Two M6 bolts hold a robot figure's arm to its shoulder. They pass straight across a square steel tube, 20 × 20 mm with 1.5 mm walls, and pull it against a 6 mm plate. Tightened directly on the tube, their heads would dent its face. Design what goes between.

The bolts are 42 mm apart along the tube, on its centre line. Their heads are 10 mm across, and each pulls with 4 kN. The tube runs on at least 14 mm past the upper bolt. The part is hidden under a shoulder pad and stays dry. 100 a year.

The pull has to reach the tube's two side walls, which stand 18.5 mm apart at their middles. A flat plate as wide as the tube, 20 mm, bridges them. One plate for both bolts is quicker to fit than two, and can't twist round.

It is 62 mm long, 10 mm past each bolt, and cut by laser from 5 mm S235 with two 6.6 mm holes. Each bolt has 31 mm of plate to itself, less its hole. With 4 kN spread by the head, the plate bends with about 13.5 N m, or 133 MPa. That is a little over half of yield, without counting the tube's own face under it.

Corners are rounded to 4 mm, so they don't catch a hand at assembly.

The part in CadQuery (millimetres):

```python
"""Arm clamp."""

import cadquery as cq

CLEAR = {3: 3.4, 4: 4.5, 5: 5.5, 6: 6.6, 8: 9, 10: 11}  # ISO 273 medium holes
BONE = 20
BONE_BOLTS = (184, 226)
CLAMP_T = 5
width = BONE
bolts = BONE_BOLTS

clamp = (
    cq.Workplane("XY")
    .center(0, sum(bolts) / 2)
    .rect(width, bolts[1] - bolts[0] + 20)
    .extrude(CLAMP_T)
    .edges("|Z")
    .fillet(4)
    .cut(
        cq.Workplane("XY")
        .pushPoints([(0, z) for z in bolts])
        .circle(CLEAR[6] / 2)
        .extrude(CLAMP_T)
    )
)

result = clamp
```
